A disc brush on a street sweeper hangs from its gearmotor by this part. The datum is the motor shaft's 26 mm shoulder, facing down. Below it the shaft is 20 mm thick and 34.5 long, with a 6 mm key and an M8 thread in its end for a bolt and a 30 mm washer. Four screw heads on a 64 mm circle hang to 0.3 below the datum. A plastic guard 3.4 thick (hole 40.5) and the brush's disc 17.6 thick (hole 40.4) must hang with the guard's top 13 below the datum. Both have three 9 mm holes on a 76 mm circle, for M8 × 30 bolts from below. Torque is 7 N m, 14 at worst. Brushes wear out often and should come off without disturbing the shaft. Splashing water; 600 a year.

Brush changes decide the shape. The part stays on the shaft, held by its end bolt, and the brush leaves with three other bolts. Its lower spigot is 40 mm, wider than the 30 mm washer, so guard and disc drop straight off past it. At 22 mm it is 1 mm longer than their stack and centres both.

Above it an 8 mm flange, 100 mm across, carries the three M8 threads. A 40 mm neck, 5 mm high, lifts the shoulder contact above the flange and leaves room under the motor's screw heads.

I turn it from 6061-T6 bar, which resists splashing without a coating, and broach the keyway. At 14 N m the key presses with 1,400 N on about 2.5 × 28.5 mm: 20 MPa, low enough for aluminium.

The model, in build123d:

```python
"""Brush hub. Z points up from the flange's underside, where the guard seats; the motor shaft's shoulder, the brief's datum, bears at z = 13."""

from math import cos, radians, sin
from build123d import *

CUT = Mode.SUBTRACT
RIGHT, LEFT = SIDES = (-1, 1)
DECK_T = 4
RANGER_PITCH = (108, 44)
PLATE_IN, PLATE_T = 310, 5
SHIM = (24, 45, 2)
SKIRT_Z = 116
SKIRT_SCREW_XS = (668, 1136)
HATCH_AT, HATCH_R, HATCH_LAP = (870, 152), 148, 24
FLAP_PIVOT = (1054, 140)
FLAP_LEVER = (38, -50)
FLAP_JACK_AT = (1184, 294)
BOSS_SHORT = 17
BOSS_MEDIUM = 26
BOSS_LONG = 35
BOSS_LIFT = 37
KING_X = 1316
AXLE_HALF = 50
MODULE = 2
GEAR_TEETH = 60
PINION_TEETH = 20
PINION_X = KING_X - MODULE * (GEAR_TEETH + PINION_TEETH) / 2
BRIDGE_TOP = 608
BRIDGE_T = 5
KEYWAYS = {14: (5, 9.3), 19: (6, 12.3), 20: (6, 12.8), 25: (8, 15.8)}  # DIN 6885 hubs: width, top from the axis
ROLLER_AT = (870, 141)
ARM_IN = 325
ARM_T = 10
ARM_OUT = ARM_IN + ARM_T
FLANGE_UNIT_BOLTS = 90
BELT_GUARD_HIGH = 82.2
BELT_GUARD_WALL = 2.7
IDLER_OUT = ARM_OUT + ARM_T
LINK_PIVOTS, LINK, LINK_DOWN, LINK_T = ((1182, 297), (1182, 357)), 250, 24, 8
CHEEK_T = 8
SWING_T = 8
SPRING_PEG = (-5, -108)
GAS_PEG = (-5, -66)
BRUSH_HUB = [(40, -22), (100, 0), (40, 8), (0, 13)], [(20, -22), (0, 13)]
BRUSH_BOLTS = 76
HOPPER_Y = 297
GATE_HINGE = (80, 500)
GATE_PIN_SCREWS = 34
FLOAT_FROM = 23
FLOAT_EYE = (30, 12)
ISOLATOR_AT = (250, 720)
SHELF_X = (690, 1156)
SHELF_Z = 815
SHELF_T = 4
CONTROLLER_AT = (805, 185)
CONTROLLER = (170, 180)
POWER_BOARD_AT = (995, 35)
POWER_BOARD = (80, 110)
SPEAKER_AT = (1330, -185)
MAST_FOOT, MAST_FOOT_T, SAFETY_AT = (735, 845, -150, 45), 10, (790, -86)
SHELF_UNITS = {  # places, body size, screw spacing along x and y
    "Motor drive": ([(800, -230), (1055, -230)], (130, 95, 45), (144, 70)),
    "Computer": ([(890, -25)], (60, 170, 105), (40, 186)),
    "Converter": ([(985, 205)], (70, 110, 36), (0, 126)),
    "Distribution block": ([(1000, -115)], (110, 44, 45), (126, 0)),
    "Fuse holder": ([(1100, 215)], (36, 84, 20), (52, 0)),
    "Isolator": ([], (52, 76, 20), (68, 0)),
    "Safety controller": ([], (110, 88, 45), (50, 102)),
    "Contactor": ([(1100, -40)], (52, 56, 52), (68, 0))}


def outline(points, inset=0):
    """A polygon through (x, y) or (x, y, corner radius), drawn in by inset."""
    turn = sum(a[0] * b[1] - b[0] * a[1] for a, b in zip(points, points[1:] + points[:1]))
    with BuildSketch() as shape:
        Polygon(*[p[:2] for p in (points if turn > 0 else points[::-1])], align=None)
        for x, y, radius in (p for p in points if len(p) > 2):
            fillet(shape.vertices().sort_by_distance((x, y, 0))[0], radius)
        if inset:
            offset(amount=-inset)
    return shape.sketch


def rect(x0, x1, y0, y1, radius=0, inset=0):
    return outline([(*p, radius) if radius else p for p in ((x0, y0), (x1, y0), (x1, y1), (x0, y1))], inset)


def block(x0, x1, y0, y1, z0, z1, radius=0, mode=Mode.ADD):
    extrude(Plane.XY.offset(z0) * rect(x0, x1, y0, y1, radius), z1 - z0, mode=mode)


def drilled(holes):
    """Cuts holes given as (mouth, direction, diameter, depth)."""
    add([Solid.make_cylinder(d / 2, deep, Plane(at, z_dir=way)) for at, way, d, deep in holes], mode=CUT)


def turned(profile, mode=Mode.ADD):
    """Revolves (radius, z) points about Z."""
    revolve(Plane.XZ * outline(profile), Axis.Z, mode=mode)


def ring(d, count, start=0, centre=(0, 0)):
    return [step(centre, d / 2, start + 360 * k / count) for k in range(count)]


def grid(dx, dy, centre=(0, 0)):
    return sorted({(centre[0] + i * dx / 2, centre[1] + j * dy / 2) for i in SIDES for j in SIDES})


def step(point, length, angle):
    return point[0] + length * cos(radians(angle)), point[1] + length * sin(radians(angle))


def stepped(steps, lead=0.6, inside=False):
    """The (radius, z) line of (diameter, from z) steps, with a lead-in on every edge that stands out."""
    way, line = -1 if inside else 1, []
    for k, ((d, z0), (after, z1)) in enumerate(zip(steps, steps[1:])):
        r, before = d / 2, steps[k - 1][0]
        line += [(r - way * lead, z0), (r, z0 + lead)] if not before or way * (d - before) > 2 * lead else [(r, z0)]
        line += [(r, z1 - lead), (r - way * lead, z1)] if not after or way * (d - after) > 2 * lead else [(r, z1)]
    return line


def lathed(outside, inside=None):
    turned(stepped(outside) + (stepped(inside, inside=True)[::-1] if inside else [(0, outside[-1][1]), (0, outside[0][1])]))


def keyway(d, z0, z1):
    wide, top = KEYWAYS[d]
    block(0, top, -wide / 2, wide / 2, z0, z1, mode=CUT)


def down(d, z, deep, points):
    """Holes from a face at height z."""
    return [((x, y, z), (0, 0, -1), d, deep) for x, y in points]


def up(d, z, deep, points=((0, 0),)):
    return [((x, y, z), (0, 0, 1), d, deep) for x, y in points]


FOOT_SCREWS = [(x, y) for x in (MAST_FOOT[0] + 12, MAST_FOOT[1] - 12) for y in (MAST_FOOT[2] + 12, MAST_FOOT[3] - 12)]
RANGER_SCREWS = grid(*RANGER_PITCH)
SERVO_SCREWS, ENCODER_SCREWS, SPEAKER_SCREWS = grid(66, 66), grid(0, 48), grid(0, 96)
moved = lambda points, by: [(x + by[0], y + by[1]) for x, y in points]
board_holes = lambda size: grid(size[0] - 12, size[1] - 12) + ([(0, 0)] + grid(size[0] - 12, 0) if size == CONTROLLER else [])
BOARD_POSTS = moved(board_holes(CONTROLLER), CONTROLLER_AT) + moved(board_holes(POWER_BOARD), POWER_BOARD_AT)
SKIRT_SCREWS = [(x, SKIRT_Z) for x in SKIRT_SCREW_XS] + [step(HATCH_AT, HATCH_R + HATCH_LAP / 2, angle) for angle in (35, 90, 145)]
HEAD_PIVOTS = [step(p, LINK, -LINK_DOWN) for p in LINK_PIVOTS]
CROSS_ENDS, GUARD_POST = (0.8 - IDLER_OUT, ARM_OUT - 0.8), BELT_GUARD_HIGH - BELT_GUARD_WALL
HOPPER_BOSS = PLATE_IN - SHIM[2] - HOPPER_Y
FLAP_JACK = (FLAP_JACK_AT, step(FLAP_PIVOT, *FLAP_LEVER))
TAPS = {
    "Deck": down(4, DECK_T, DECK_T, moved(SPEAKER_SCREWS, SPEAKER_AT)),
    "Side plate": down(5, PLATE_T, PLATE_T, SKIRT_SCREWS + grid(0, GATE_PIN_SCREWS, GATE_HINGE)),
    "Mast foot": up(6, 0, MAST_FOOT_T, FOOT_SCREWS) + up(4, 0, MAST_FOOT_T, grid(*SHELF_UNITS["Safety controller"][2], SAFETY_AT)),
    "Ranger plate": up(4, 0, DECK_T, RANGER_SCREWS),
    "Flap hanger": up(8, 0, LINK_T, FLAP_JACK[:1]), "Flap lever": up(8, 0, LINK_T, FLAP_JACK[1:]),
    "Lift boss": down(8, BOSS_LIFT, 16, [(0, 0)]), "Guard post": down(8, GUARD_POST, 16, [(0, 0)]),
    "Short boss": up(8, 0, BOSS_SHORT), "Medium boss": up(8, 0, BOSS_MEDIUM), "Long boss": down(8, BOSS_LONG, 16, [(0, 0)]),
    "Outrigger": down(8, 0, 16, [(0, 0)]), "Front outrigger": down(8, 0, 16, [(0, 0)]), "Sill stay": down(8, 0, 16, [(0, 0)]),
    "Hopper boss": up(8, 0, HOPPER_BOSS),
    "Front axle": up(10, -AXLE_HALF, 18) + down(10, AXLE_HALF, 18, [(0, 0)]),
    "Steering pinion": [((15, 0, 27), (-1, 0, 0), 6, 6)],
    "Steering bridge": down(5, BRIDGE_TOP, BRIDGE_T, moved(SERVO_SCREWS, (PINION_X, 0))) + down(4, BRIDGE_TOP, BRIDGE_T, moved(ENCODER_SCREWS, (KING_X, 0))),
    "Cross shaft": up(8, CROSS_ENDS[0], 18) + down(8, CROSS_ENDS[1], 18, [(0, 0)]),
    "Roller arm": down(10, ARM_T, ARM_T, grid(FLANGE_UNIT_BOLTS, 0, ROLLER_AT)),
    "Swing bracket": down(8, SWING_T, SWING_T, LINK_PIVOTS), "Swing lever": down(8, SWING_T, SWING_T, [SPRING_PEG, GAS_PEG]),
    "Head cheek": down(8, CHEEK_T, CHEEK_T, HEAD_PIVOTS),
    "Float eye": [((0, 0, FLOAT_EYE[1] / 2), (1, 0, 0), 8, FLOAT_FROM - 4)],
    "Brush hub": up(8, 0, 8, ring(BRUSH_BOLTS, 3, 60)),
    "Shelf": down(4, SHELF_Z, SHELF_T, [p for places, _, pitch in SHELF_UNITS.values() for at in places for p in grid(*pitch, at)]) + down(3, SHELF_Z, SHELF_T, BOARD_POSTS)
             + [((SHELF_X[1] + SHELF_T, y, z), (-1, 0, 0), 4, SHELF_T) for y, z in grid(*SHELF_UNITS["Isolator"][2][::-1], ISOLATOR_AT)],
}

with BuildPart() as hub:
    lathed(*BRUSH_HUB)
    keyway(20, BRUSH_HUB[0][0][1], BRUSH_HUB[0][-1][1])
    drilled(TAPS["Brush hub"])

result = hub.part
```
